Between shoulder and elbow of a robot that lifts 150 kg, 1,150 mm apart, this arm carries all loads on one side; 300 a year. Depths count from the robot's middle plane, angles from the shoulder–elbow line. The shoulder reducer's case (330 mm body, 24 M12 on 354 mm) bears at depth 175, the elbow reducer's carrier (250 mm, 36 M10 on 228 mm) at 239. A cylinder's eye, 40 mm wide and 56 mm in radius, sits on a 50 mm pin 196 mm from the shoulder at 81°, depth 310, and pulls up to 30 kN at work, and 41 kN before its rupture disc opens. A 40 mm harness runs from joint to joint and is clamped twice. Buffers 40 mm across, centred at depth 167.5, must meet the arm 212 mm from the shoulder at −145° ± 8°, and 207 mm from the elbow at 158° and 189°. Peak torques are 14 kN m at the shoulder and 9 at the elbow.

One-sided loads twist the arm as well as bend it, so it is a closed box, sand-cast over cores in ductile iron. Its walls are 15 mm on the faces; the flanks are 18 mm at depth 245, and their draft thins them to about 15 mm toward the outer face. At the waist, some 258 mm wide, 14 kN m give about 15.5 MPa; the size serves stiffness.

The harness runs through the hollow. Two holes of 130 × 90 mm in the inner wall let a hand reach its clamps.

A lobe beside the shoulder holds the cylinder's pin in two cheeks, each over 40 mm thick. The slot between them is 46 mm wide, 3 mm more than the eye on either side. An iron floor under the slot ties the cheeks and keeps the eye off the harness.

Lugs cast at both ends reach in to depth 150 to meet the buffers. Outer walls have 1.5° of draft, and both reducer seats are milled from the inner side.

CAD program (build123d, mm):

```python
"""Link arm. The origin lies on the shoulder's axis in the robot's middle plane; x runs to the elbow, depth runs toward -y, and angles turn from x toward z."""

import functools
import math
from typing import NamedTuple
from build123d import *

LINK_LENGTH = 1150
POSE = {1: 90, 2: -49, 3: -49, 4: 90, 5: 0, 6: 0}
DRAFT = 1.5
LEAD_IN = 0.5
PITCH = {3: 0.5, 4: 0.7, 5: 0.8, 6: 1, 8: 1.25, 10: 1.5, 12: 1.75, 16: 2, 20: 2.5}
TAP_DRILL = {3: 2.5, 4: 3.3, 5: 4.2, 6: 5, 8: 6.8, 10: 8.5, 12: 10.2, 16: 14, 20: 17.5}
CLEARANCE = {3: 3.4, 4: 4.5, 5: 5.5, 6: 6.6, 8: 9, 10: 11, 12: 13.5, 16: 17.5, 20: 22, 24: 26}
COUNTERBORE = {5: 10, 6: 11, 8: 15, 10: 18, 12: 20, 16: 26}
KEYS = {5: (5, 3, 2.3), 6: (6, 3.5, 2.8), 10: (8, 5, 3.3)}  # DIN 6885, by width: height, depth in the shaft, depth in the hub
GREASE_THREAD, GREASE_PITCH, GREASE_WAY = 10, 1, 8  # of the flush taper plugs, and the drilling behind them
ZERO_PIN, ZERO_DEPTH = 6, 10
X, Y, Z = Vector(1, 0, 0), Vector(0, 1, 0), Vector(0, 0, 1)


def polar(r, angle, about=(0, 0)):
    return about[0] + r * math.cos(math.radians(angle)), about[1] + r * math.sin(math.radians(angle))


def bolt_circle(d, count, start=0):
    return [polar(d / 2, start + 360 * k / count) for k in range(count)]


def four(x, y):
    return [(x, y), (-x, y), (-x, -y), (x, -y)]


def facing(way, x=0, y=0, z=0):
    """The plane through a point that looks along an axis."""
    return Plane((x, y, z), x_dir=Y if way.X else X, z_dir=way)


def radial(on, r, angle, height):
    """The plane that looks outward from the normal of another, at a radius, an angle and a height."""
    return Plane(on.location * Rot(0, 0, angle) * facing(X, r, 0, height).location)


def sector(inner, outer, start, end, corner, about=(0, 0)):
    """Four corners between two radii and two angles."""
    return [(*polar(r, angle, about), f"R{corner}") for r, angle in ((inner, start), (outer, start), (outer, end), (inner, end))]


def outline(points):
    """A flat face through points (x, y); a corner (x, y, "R5") is rounded and (x, y, "C1") chamfered."""
    if sum(a[0] * b[1] - a[1] * b[0] for a, b in zip(points, [*points[1:], points[0]])) < 0:
        points = points[::-1]
    spots = [Vector(*p[:2]) for p in points]
    corners = []
    for k, (point, here) in enumerate(zip(points, spots)):
        if len(point) == 2:
            corners.append([here])
            continue
        back, ahead = (spots[k - 1] - here).normalized(), (spots[(k + 1) % len(spots)] - here).normalized()
        size, half = float(point[2][1:]), math.radians(back.get_angle(ahead)) / 2
        if point[2][0] == "C":
            corners.append([here + back * size, here + ahead * size])
        else:
            run, crown = size / math.tan(half), size / math.sin(half) - size
            corners.append([here + back * run, here + (back + ahead).normalized() * crown, here + ahead * run])
    edges = []
    for corner, following in zip(corners, corners[1:] + corners[:1]):
        if len(corner) > 1:
            edges.append(Edge.make_three_point_arc(*corner) if len(corner) == 3 else Edge.make_line(*corner))
        if (corner[-1] - following[0]).length > 1e-6:
            edges.append(Edge.make_line(corner[-1], following[0]))
    return Face(Wire(edges))


def band(circles):
    """A flat face inside a band laid anticlockwise round circles (x, y, radius); it passes inside those of negative radius."""
    spans = []
    for (x0, y0, r0), (x1, y1, r1) in zip(circles, [*circles[1:], circles[0]]):
        heading = math.degrees(math.atan2(y1 - y0, x1 - x0) - math.asin((r1 - r0) / math.hypot(x1 - x0, y1 - y0)))
        spans.append((polar(r0, heading - 90, (x0, y0)), polar(r1, heading - 90, (x1, y1)), heading))
    edges = []
    for (_, arrival, heading), (start, end, _) in zip([spans[-1], *spans], spans):
        edges += [Edge.make_tangent_arc(arrival, polar(1, heading), start), Edge.make_line(start, end)]
    return Face(Wire(edges))


def turned(profile, on=Plane.XY, mode=Mode.ADD):
    """Revolves a half section of (radius, height) points about the normal of a plane."""
    revolve(on.location * Plane.XZ.location * outline(profile), Axis(on.origin, on.z_dir), mode=mode)


def prism(shape, on, amount, taper=0, mode=Mode.ADD):
    """Extrudes a face, or the outline through a list of points, from a plane."""
    face = on.location * (shape if isinstance(shape, Face) else outline(shape))
    extrude(face if amount > 0 else -face, abs(amount), taper=taper, mode=mode)


class Holes(NamedTuple):
    """Like holes in one face, whose normal points out of the metal."""

    face: Plane
    spots: list
    d: float
    depth: float
    kind: str = "drilled"  # or blind, reamed, reamed blind, tapped, tapped through
    sink: tuple = (0, 0)  # counterbore: diameter, depth
    pitch: float = 0
    cone: float = 0  # countersink: diameter

    @property
    def core(self):
        """Diameter and depth of the drilling under a thread."""
        d = TAP_DRILL[self.d] if self.pitch == PITCH.get(self.d) else round(self.d - self.pitch, 1)
        return d, self.depth + (3 * self.pitch if self.kind == "tapped" else 0)

    def seats(self):
        """Where the screw heads bear."""
        return [self.face.location * Pos(x, y, -self.sink[1]) for x, y in self.spots]

    def threads(self):
        return [{"male": False, "d": self.d, "pitch": self.pitch, "from": tuple(s.position), "to": tuple((s * Pos(0, 0, -self.depth)).position)} for s in self.seats()]


def tapped(face, spots, size, depth, pitch=None, through=False):
    return Holes(face, spots, size, depth, "tapped through" if through else "tapped", pitch=pitch or PITCH[size])


def clear(face, spots, size, depth, sunk=0):
    return Holes(face, spots, CLEARANCE[size], depth, sink=(COUNTERBORE[size], sunk) if sunk else (0, 0))


class Port(NamedTuple):
    """A grease port: the drilling to a gear room, and the thread of its plug. Each room has two, one to fill it and one to let the old grease and the air out."""

    way: Holes
    thread: Holes

    @property
    def plug(self):
        return self.thread.face.offset(-1.5).location


def port(face, depth, kind="drilled"):
    """A thin wall is tapped through."""
    thin = depth < 20
    return Port(Holes(face, [(0, 0)], GREASE_WAY, depth, kind), tapped(face, [(0, 0)], GREASE_THREAD, depth if thin else 11, GREASE_PITCH, thin))


def zero_hole(*place):
    """Each axis has one on either side of its joint. The two line up in the transport pose, where a gauge with two pins goes into both and zeroes the axis."""
    return Holes(radial(*place), [(0, 0)], ZERO_PIN, ZERO_DEPTH, "reamed blind")


def drill(*sets):
    """Blind holes end in the drill's point."""
    cuts = []
    for holes in sets:
        steps = [step for step in (holes.sink, (holes.d, holes.depth), holes.core if holes.kind == "tapped" else (0, 0)) if step[1]]
        tops = [0, *(depth for _, depth in steps)]
        point = 0.3 * steps[-1][0] if holes.kind in ("tapped", "blind", "reamed blind") else 0
        with BuildPart(mode=Mode.PRIVATE) as hole:
            turned([(0, 0), *[(d / 2, -z) for (d, depth), top in zip(steps, tops) for z in (top, depth)], (0, -tops[-1] - point)])
            if holes.cone:
                turned([(0, 0), (holes.cone / 2, 0), (0, -holes.cone / 2)])
        cuts += [holes.face.location * Pos(x, y) * hole.part for x, y in holes.spots]
    add(cuts, mode=Mode.SUBTRACT)


class Seat(NamedTuple):
    """A stepped bore under a face, with a lead-in: steps are (diameter, depth from the face)."""

    face: Plane
    steps: list


def bore(*seats):
    for seat in seats:
        mouth = seat.steps[0][0] / 2
        profile, top = [(0, 0), (mouth + LEAD_IN, 0)], LEAD_IN
        for d, depth in seat.steps:
            profile += [(d / 2, -top), (d / 2, -depth)]
            top = depth
        turned([*profile, (0, -top)], seat.face, Mode.SUBTRACT)


class Keyway(NamedTuple):
    """A key in a shaft of diameter d along z, on its +x side, between two heights."""

    d: float
    width: float
    start: float
    end: float

    @property
    def floor(self):
        return self.d / 2 - KEYS[self.width][1]

    @property
    def place(self):
        return Plane((self.floor, 0, (self.start + self.end) / 2), x_dir=Z, z_dir=X).location


class Spline(NamedTuple):
    """An involute spline, and the bore that is broached for it."""

    module: float
    teeth: int
    bore: float

    @property
    def tip(self):
        return tip_radius(self.module, self.teeth)


ELBOW_SPLINE = Spline(1.5, 20, 28.5)


def tip_radius(module, teeth):
    return module * (teeth + 2) / 2


def rectangle(x, y, radius):
    return [(*corner, f"R{radius}") for corner in four(x / 2, y / 2)]


def edges_at(part, way, level):
    """The edges that lie flat at one level along an axis."""
    return [e for e in part.edges() if all(abs((e @ t).dot(way) - level) < 0.01 for t in (0, 0.5, 1))]


class Reducer(NamedTuple):
    """A cycloidal reducer with its main bearing and seals: the carrier's face lies on z = 0, the body runs to +z."""

    ratio: float
    length: float
    body: float
    case_from: float
    flange: tuple  # diameter, from, to
    carrier: float
    bore: float  # of the carrier, round the input
    case_spots: list
    case_screw: int
    carrier_spots: list
    carrier_screw: int
    shaft: list  # the input's half section
    key: Keyway = None
    grease_way: float = 0  # the radius and the angle at which it passes through the carrier
    grease_angle: float = 0


DRAW_SCREW_AT = 100  # the input of reducer 2 is keyed and screwed onto the motor's shaft, and floats endwise in the reducer
REDUCER = {
    1: Reducer(51, 103, 390, 16, (450, 75, 95), 330, 135, bolt_circle(428, 18, 10), 12, bolt_circle(280, 18), 16, [(45, 40), (73, 40), (73, 60), (67.3, 60), (67.3, 150), (49.98, 150), (49.98, 156, "C0.5"), (45, 156)], grease_way=120, grease_angle=150),
    2: Reducer(201, 120, 330, 12, (376, 45, 70), 310, 56, bolt_circle(354, 24, 7.5), 12, bolt_circle(270, 18), 16, [(17.5, -40, "C0.5"), (27.8, -40), (27.8, 119, "C1"), (10, 119), (10, DRAW_SCREW_AT), (6.75, DRAW_SCREW_AT), (6.75, 34), (17.5, 34)], Keyway(35, 10, -40, 34), 105),
    3: Reducer(201, 105, 262, 11, (310, 75, 97), 250, 36, bolt_circle(288, 18, 10), 12, bolt_circle(228, 36), 10, [(0, 25), (17.8, 25), (17.8, 45), (24, 45), (24, 65), (17.8, 65), (17.8, 100), (ELBOW_SPLINE.tip, 104), (ELBOW_SPLINE.tip, 148, "C3"), (0, 148)], grease_way=96),
    4: Reducer(45, 123, 194, 4, (232, 37, 49), 172, 52, [s for s in bolt_circle(214, 20) if abs(s[0]) > 1], 8, bolt_circle(150, 12, 15), 10, [(15, 20), (25.8, 20), (25.8, 50), (32, 50), (32, 70), (25.8, 70), (25.8, 127), (22.48, 127), (22.48, 147), (21.25, 147), (21.25, 148.85), (22.48, 148.85), (22.48, 152, "C0.5"), (15, 152)], Keyway(45, 6, 129, 145)),
    5: Reducer(49, 85, 168, 4, (198, 67.5, 79.5), 154, 46, bolt_circle(184, 24, 7.5), 8, [polar(70, side * 22.5 * k) for side in (1, -1) for k in range(1, 6)], 8, [(0, -3), (12.48, -3, "C0.5"), (12.48, 20), (22.8, 20), (22.8, 35), (29, 35), (29, 55), (22.8, 55), (22.8, 80), (0, 80)], Keyway(25, 5, -1, 17), 35),
    6: Reducer(101, 58, 130, 4, (170, 8, 44), 112, 30, [s for s in bolt_circle(150, 12, 15) if s[1] > -70], 8, bolt_circle(100, 12, 15), 8, [(0, 12), (14.8, 12), (14.8, 22), (21, 22), (21, 40), (14.8, 40), (14.8, 60), (7.48, 60), (7.48, 78.5, "C0.5"), (0, 78.5)], Keyway(15, 5, 61.5, 77.5)),
}
ZERO_ANGLE = {1: 180, 2: 46, 3: 120, 4: 18, 5: 135, 6: 60}  # where the two zero holes of each axis lie
SHOULDER_FACE = 105
BALANCER_Y = -310
EYE_WIDTH = 40
PIN_D = 50
LUG_TIP = 150
HUB_LUG_ANGLE, HUB_LUG_HALF = -145, 8
PLUG_SIZE, PLUG_PITCH = 20, 1.5
PLUG_BOSS = [(0, -25), (23, -25), (20, 0, "R3"), (0, 0)]
LINK_INNER, LINK_PARTING, LINK_OUTER, LINK_WALL = 190, 245, 385, 15
HUB_FACE, HUB_R, HUB_DISC = SHOULDER_FACE + REDUCER[2].flange[2], 190, 160
ELBOW_FACE, ELBOW_R, ELBOW_FLOOR, ELBOW_RECESS = 239, 150, 266, 256
CRANK = polar(196, 81)  # the counterbalance's pin
WAIST_X, WAIST_HALF, FLANK_R = 770, 129, 3000
LINK_FLANKS = [(WAIST_X, -WAIST_HALF - FLANK_R, -FLANK_R), (LINK_LENGTH, 0, ELBOW_R), (WAIST_X, WAIST_HALF + FLANK_R, -FLANK_R)]
LINK_CORNER, LINK_HOLLOW, LINK_LOBE, LINK_ARCH = (74, -172, 28), (215, 380, -200), (20, 200, 62), (-85, -40, -178)
LINK_BEAM = [LINK_CORNER, *LINK_FLANKS, LINK_HOLLOW, LINK_LOBE, LINK_ARCH]
LINK_BACK = [(0, 0, HUB_R), LINK_CORNER, *LINK_FLANKS, (70, 130, 66)]
LINK_SIDE = [(-300, 0), (1400, 0), (1400, 296), (1120, 326, "R400"), (975, LINK_OUTER, "R120"), (-300, LINK_OUTER)]
LINK_FOOT = [(-1400, 0), (220, 0), (220, 250), (45, LINK_OUTER, "R110"), (-1400, LINK_OUTER)]  # the front corner rolls down to the hub
LINK_FOOT_ANGLE = -116
LINK_EDGE = 20
HUB = [(0, HUB_FACE), (HUB_R - 3, HUB_FACE), (HUB_R - 2, LINK_INNER + 20), (HUB_DISC + 6, LINK_PARTING - 2), (HUB_DISC, LINK_PARTING + 10, "R6"), (0, LINK_PARTING + 10)]
HUB_ROOM = [(0, 150), (204, 150), (200, LINK_PARTING + 10, "R10"), (0, LINK_PARTING + 10)]
LINK_ROOM = [(-110, -120, 10), (130, -140, 20), (WAIST_X, -WAIST_HALF - FLANK_R, -FLANK_R - LINK_WALL - 3), (985, -98, 20), (985, 98, 20), (WAIST_X, WAIST_HALF + FLANK_R, -FLANK_R - LINK_WALL - 3), (170, 135, 20), (-110, 20, 10)]  # leaves a floor under the rod's slot, which ties the crank's two cheeks
ROD_SLOT = [(-70, 115), (70, 125, "R20"), (200, 215), (200, 300), (-70, 300)]
ROD_SLOT_WIDTH = EYE_WIDTH + 6
ELBOW = facing(-Y, LINK_LENGTH)
ELBOW_ROOM = [(0, ELBOW_FLOOR), (ELBOW_RECESS / 2 - 1, ELBOW_FLOOR, "R3"), (ELBOW_RECESS / 2 + 2, LINK_OUTER + 20), (0, LINK_OUTER + 20)]
CABLE_WINDOW = rectangle(66, 76, 20)  # from the link's hollow into the elbow recess
HUB_LUG, HUB_LUG_ROOT = [sector(inner, 230, HUB_LUG_ANGLE - HUB_LUG_HALF, HUB_LUG_ANGLE + HUB_LUG_HALF, 4) for inner in (194, 176)]  # meets the shoulder buffers
ELBOW_LUG_ANGLES = (158, 189)
ELBOW_LUG = sector(188, 228, *ELBOW_LUG_ANGLES, 5, (LINK_LENGTH, 0))  # meets the elbow buffers
HAND_HOLE, HAND_HOLES_AT = rectangle(130, 90, 35), (285, 840)  # in the inner wall, by the two saddles
KEEPER_ANGLE, KEEPER_T = 131, 8
KEEPER = [(-16, 0, 24), (12, 0, 29), (50, 0, 17), (12, 0, 29)]
KEEPER_SPOTS = [(-11, 0), (11, 0), (42, 0)]
CRANK_FACE = Plane(facing(-Y, CRANK[0], -LINK_OUTER, CRANK[1]).location * Rot(0, 0, KEEPER_ANGLE))
LINK_SEAT_2 = Seat(facing(Y, y=-HUB_FACE), [(REDUCER[2].body, REDUCER[2].length - REDUCER[2].flange[2] + 3)])
LINK_SEAT_3 = Seat(facing(Y, LINK_LENGTH, -LINK_INNER), [(268, ELBOW_FACE - LINK_INNER - 5), (REDUCER[3].carrier, ELBOW_FACE - LINK_INNER)])
LINK_CAP_SEAT = Seat(ELBOW.offset(ELBOW_FLOOR), [(120, ELBOW_FLOOR - ELBOW_FACE)])
LINK_PIN_SEAT = Seat(CRANK_FACE.offset(-KEEPER_T), [(PIN_D, LINK_OUTER - KEEPER_T - LINK_PARTING)])
LINK_CASE_HOLES = tapped(LINK_SEAT_2.face, REDUCER[2].case_spots, 12, 24)
LINK_CARRIER_HOLES = clear(LINK_CAP_SEAT.face, REDUCER[3].carrier_spots, 10, ELBOW_FLOOR - ELBOW_FACE, 2)
LINK_KEEPER_HOLE = tapped(LINK_PIN_SEAT.face, KEEPER_SPOTS[2:], 10, 20)
SADDLES_AT, SADDLE_SPOTS = (212, 892), [(0, -15), (0, 15)]  # two saddles grip the harness inside the link
LINK_SADDLE_HOLES = clear(facing(-Y, y=-LINK_OUTER), [(x, z) for x in SADDLES_AT for _, z in SADDLE_SPOTS], 6, LINK_WALL, 7)
LINK_EARTH_HOLE = tapped(LINK_CAP_SEAT.face, [polar(97, 160)], 8, ELBOW_FLOOR - ELBOW_FACE, through=True)
LINK_PLUG_HOLE = tapped(facing(-Y, 38, -LINK_PARTING - 16, -66), [(0, 0)], PLUG_SIZE, 34, PLUG_PITCH, through=True)._replace(sink=(28, 2))
LINK_PORT = port(facing(-Y, LINK_LENGTH + REDUCER[3].grease_way, -ELBOW_FLOOR), ELBOW_FLOOR - ELBOW_FACE)  # fills reducer 3
LINK_TILT = 90 - POSE[2]
LINK_ZEROS = [zero_hole(facing(-Y), HUB_R + 1, ZERO_ANGLE[2] - LINK_TILT, 222), zero_hole(ELBOW, ELBOW_R, ZERO_ANGLE[3] - LINK_TILT, 215)]


def link_crown(inset=0):
    """Keeps what lies under the link's outer face, which slopes to the elbow and rolls down at the front corner."""
    prism([(x, depth - inset, *corner) for x, depth, *corner in LINK_SIDE], facing(-Z, z=400), 800, mode=Mode.INTERSECT)
    along, across = (Vector(*polar(1, LINK_FOOT_ANGLE + turn)).rotate(Axis.X, 90) for turn in (0, 90))
    prism([(x - inset / 2, depth - inset, *corner) for x, depth, *corner in LINK_FOOT], Plane(across * 1600, x_dir=along, z_dir=-across), 3200, mode=Mode.INTERSECT)


@functools.cache
def link_body():
    with BuildPart() as beam:
        prism(band(LINK_BEAM), Plane.XZ.offset(LINK_PARTING), LINK_OUTER - LINK_PARTING + 5, DRAFT)
        link_crown()
        top = [f for f in faces() if f.normal_at().Y < -0.5]
        fillet([e for f in top for e in f.edges() if sum(e in g.edges() for g in top) == 1], LINK_EDGE)
    with BuildPart() as body:
        prism(band(LINK_BACK), Plane.XZ.offset(LINK_PARTING), LINK_INNER - LINK_PARTING, DRAFT)
        fillet(edges_at(body, Y, -LINK_INNER), 8)
        add(beam.part)
        turned(HUB, facing(-Y))
        turned(PLUG_BOSS, LINK_PLUG_HOLE.face)
        prism(HUB_LUG_ROOT, Plane.XZ.offset(LINK_PARTING), LINK_INNER - LINK_PARTING, DRAFT)
        prism(HUB_LUG, Plane.XZ.offset(LINK_PARTING), LUG_TIP - LINK_PARTING, DRAFT)
        prism(ELBOW_LUG, Plane.XZ.offset(LINK_INNER + 2), LUG_TIP - LINK_INNER - 2, DRAFT)
    return body.part


@functools.cache
def link_room():
    """The hollow from the arch to the elbow recess, which the harness runs through, and the slot for the rod's eye."""
    with BuildPart() as room:
        prism(band(LINK_ROOM), Plane.XZ.offset(LINK_INNER + LINK_WALL), LINK_OUTER - LINK_INNER)
        fillet(edges_at(room, Y, -LINK_INNER - LINK_WALL), 6)
        link_crown(LINK_WALL)
        turned(HUB_ROOM, facing(-Y), Mode.SUBTRACT)
        turned(PLUG_BOSS, LINK_PLUG_HOLE.face, Mode.SUBTRACT)
        prism(ROD_SLOT, Plane.XZ.offset(-BALANCER_Y - ROD_SLOT_WIDTH / 2), ROD_SLOT_WIDTH)
        prism(CABLE_WINDOW, facing(X, 980, -ELBOW_FLOOR - 41), 70)
        turned(ELBOW_ROOM, ELBOW)
        for x in HAND_HOLES_AT:
            prism(HAND_HOLE, facing(-Y, x, 5 - LINK_INNER), LINK_WALL + 10, DRAFT)
    return room.part


with BuildPart() as link:
    add(link_body())
    add(link_room(), mode=Mode.SUBTRACT)
    prism(band(KEEPER), CRANK_FACE, -KEEPER_T, mode=Mode.SUBTRACT)
    bore(LINK_SEAT_2, LINK_SEAT_3, LINK_CAP_SEAT, LINK_PIN_SEAT)
    drill(LINK_CASE_HOLES, LINK_CARRIER_HOLES, LINK_KEEPER_HOLE, LINK_SADDLE_HOLES, LINK_EARTH_HOLE, LINK_PLUG_HOLE, *LINK_PORT, *LINK_ZEROS)

result = link.part
```
